At the cable end of an outdoor charging plug, a rubber bush has to be squeezed on to the cable, and a workshop must be able to release it with an ordinary spanner. The plug's end, 39 mm across, carries an M32 x 1.5 outside thread over its last 11 mm. Beyond that end face the bush has a sloping shoulder, 26.4 mm across at 3.5 mm and 23 mm at 5.5 mm, and then a flexible tail that must pass through. 50,000 a year.

Flats of 36 mm suit a common spanner and leave about 2 mm of wall over the 32 mm thread. The full hexagon would be 41.6 mm over its corners, so they are cut back to 39 mm to follow the plug's end.

Inside, behind the thread, a cone narrows to 23.4 mm and meets the bush's shoulder. It pushes the rubber forwards and inwards at once. The step at the cone's start is still 2 mm from the plug's end when the rubber is tight, so a thinner cable can be sealed too. About 9 mm of thread is engaged, which is six turns.

The exit is widened slightly and its edges are rounded, so that the tail is not cut when the cable bends. Glass-filled nylon matches the thread it runs on and does not corrode. The thread is moulded on a core that unscrews.

The part in build123d (millimetres):

```python
"""Rear nut. An M32 x 1.5 gland nut for a spanner; it stops on the rubber, with travel left for a thin cable"""

from build123d import *

DRAFT = 0.6
PLAY = 0.2
LEAD_IN = 0.5
EDGE = 0.3
WALL = 3
GLAND_D = 32
GLAND_LENGTH = 11
SEAT_R = 13.2
SQUEEZE = 0.5
TAKE_UP = 2
NUT_R = 19.5
NUT_FLATS = 36
NUT_CONE = 4.5
NUT_END = 8
BOOT_R = 11.5
NUT_BORE = [(GLAND_D / 2, TAKE_UP - GLAND_LENGTH), (GLAND_D / 2, TAKE_UP), (SEAT_R + SQUEEZE, TAKE_UP), (BOOT_R + PLAY, NUT_CONE)]

mouth = TAKE_UP - GLAND_LENGTH
with BuildPart() as nut:
    with BuildSketch(Plane.XZ) as section:
        Polygon((NUT_R, mouth), (NUT_R - EDGE, WALL), (BOOT_R + WALL, NUT_END), (BOOT_R + LEAD_IN, NUT_END), *NUT_BORE[::-1], align=None)
        fillet([v for v in section.vertices() if v.Y > TAKE_UP + EDGE], 1)
    revolve(axis=Axis.Z)
    with BuildSketch(Plane.XY.offset(mouth)):
        RegularPolygon(NUT_FLATS / 2, 6, major_radius=False)
    extrude(amount=NUT_END - mouth, taper=DRAFT, mode=Mode.INTERSECT)

result = nut.part
```
